- One half of a clamp that joins a cross brace to a sloping landing leg under a cargo drone. A mirrored half closes it from the other side of the plane through both tube axes.
- Datum: the point where the axes cross, with x along the brace.
- Leg: aluminium tube, 28 mm outside, running through at 75.7° to the brace. It can't be drilled here.
- Brace: aluminium tube, 22 mm outside, ending 18 mm from the datum. It has a 3.4 mm cross hole at x = 38, square to the plane.
- In a 3 g landing the legs spread and pull the brace with up to 200 N.
- Mud, stones, rain, sun.
- A dealer must be able to change it with the legs in place.
- Yearly need: 800.

The clamp must grip an undrilled leg, hold a drilled brace and open for repair. Two half shells do all three. Each is a moulding in glass-filled nylon, which takes knocks and doesn't corrode against the tubes. Half-round troughs leave the mould freely.

Walls are 2.5 mm over both tubes. The shell covers 52 mm of the leg and reaches 44 mm along the brace. Each half stops 0.2 mm short of the middle plane, so the screws squeeze the leg before the halves touch.

A 3 mm web fills both corners between the tubes. It carries two M3 clearance holes close to the leg, where they pinch it. A third hole, at x = 38, runs through a 7 mm boss and the brace's cross hole. That screw takes the 200 N pull in shear, so the brace doesn't rely on friction. The boss has 0.7° of draft.

CAD program (CadQuery, mm):

```python
"""Tee front. Half of a tee clamp: the brace along x, the leg in the same plane."""

import math
import cadquery as cq

CLEAR = {3: 3.4, 4: 4.5, 5: 5.5, 6: 6.6, 8: 9.0}  # ISO 273, medium
DRAFT = 0.7  # degrees, on mouldings
LEG_D = 28
LEG_HALF = [(165, 272, 409), (240, 414, 152)]
BRACE_D = 22
SLANT = (cq.Vector(*LEG_HALF[0]) - cq.Vector(*LEG_HALF[1])).normalized()
TEE_ANGLE = math.degrees(math.acos(-SLANT.x))
TEE_WALL, TEE_LEG_L, TEE_BRACE_L, TEE_GAP, TEE_WEB = 2.5, 52, 44, 0.2, 3
TEE_WEB_PLAN = [(28, 23.5), (TEE_BRACE_L - 1, 11), (TEE_BRACE_L - 1, -11), (18, -24)]
TEE_SCREWS, TEE_BOLT_X, TEE_BOSS_D, TEE_BOSS_H = [(26, 17.5), (17.5, -18)], 38, 7, 14


def drafted(d, length):
    """The diameter that d grows to over length."""
    return d + 2 * length * math.tan(math.radians(DRAFT))


def polar(radius, degrees):
    return radius * math.cos(math.radians(degrees)), radius * math.sin(math.radians(degrees))


def tee_tubes(wall, extra=0):
    leg = (
        cq.Workplane("YZ")
        .circle(LEG_D / 2 + wall)
        .extrude(TEE_LEG_L / 2 + extra, both=True)
        .rotate((0, 0, 0), (0, 0, 1), TEE_ANGLE)
    )
    brace = cq.Workplane("YZ").circle(BRACE_D / 2 + wall).extrude(TEE_BRACE_L + extra)
    return leg.union(brace)


web = (
    cq.Workplane("XY")
    .polyline([polar(TEE_LEG_L / 2 - 1, TEE_ANGLE), *TEE_WEB_PLAN, polar(1 - TEE_LEG_L / 2, TEE_ANGLE)])
    .close()
    .extrude(TEE_GAP + TEE_WEB)
    .edges("|Z")
    .fillet(3)
)
boss = cq.Workplane(
    obj=cq.Solid.makeCone(
        drafted(TEE_BOSS_D, TEE_BOSS_H) / 2, TEE_BOSS_D / 2, TEE_BOSS_H, cq.Vector(TEE_BOLT_X, 0, 0)
    )
)
upper_half = cq.Workplane("XY", origin=(0, 0, TEE_GAP)).rect(200, 200).extrude(50)
screw_holes = (
    cq.Workplane("XY")
    .pushPoints([*TEE_SCREWS, (TEE_BOLT_X, 0)])
    .circle(CLEAR[3] / 2)
    .extrude(TEE_BOSS_H)
)

result = (
    tee_tubes(TEE_WALL)
    .union(web)
    .union(boss)
    .cut(tee_tubes(0, 5))
    .intersect(upper_half)
    .cut(screw_holes)
)
```
